The knee of a breaker's toggle needs a pin that joins four links and takes the pull of two strong springs. Distances are from the mid-plane, and both sides are alike.

- Inner link: from 1.35 to 2.85 mm. Outer link: from 2.95 to 4.45 mm. Both turn on the pin; their holes will be punched to suit.
- Spring hook: 2.2 mm wire, centred at 10 mm, which must not wander along the pin.
- Each spring pulls up to 260 N as the toggle snaps over.
- The handle's carrier passes at 15.9 mm.
- The links slide on from the two ends, and no room is left for clips.
- It rocks at every operation, in grease.
- One for each breaker, 30,000 a year.

The hooks pull well outside the links, so the pin bends. If the inner link takes the whole reaction, the moment at its middle is 260 × (10 − 2.1) = 2,050 N mm, or 330 MPa in a 4 mm pin. A 3 mm pin would reach about 775 MPa, above what the core of this steel can be relied on to hold.

A collar 6 mm across and 2.5 mm wide sits between the inner links and keeps the pin central without clips. Outside it nothing exceeds 4 mm, so the links slide on from both ends.

Grooves 1.9 mm wide and 3.25 mm in diameter, centred at 10 mm, hold the hooks. The moment there is small. The pin is 29 mm long and ends 1.4 mm short of the carrier. It is headed from wire, its grooves are rolled, and 16MnCr5 is case hardened for wear over a tough core.

CAD program (build123d, mm):

```python
"""Knee pin."""

from build123d import *

TAIL_D = 4
GROOVE_D = 3.25
LEVER_T = 2.5
SPRING_X = 10


def stepped(start, *steps, bore=0):
    """A round piece along z, from its steps (diameter, length)."""
    with BuildPart() as piece:
        for diameter, length in steps:
            with Locations((0, 0, start + length / 2)):
                Cylinder(diameter / 2, length)
            start += length
        if bore:
            Hole(bore / 2, 100)
    return piece.part


half = [(TAIL_D, 3.55), (GROOVE_D, 1.9), (TAIL_D, SPRING_X - 0.95 - LEVER_T / 2)]  # with a groove for the spring's hook

result = stepped(-SPRING_X - 4.5, *half, (6, LEVER_T), *reversed(half))
```
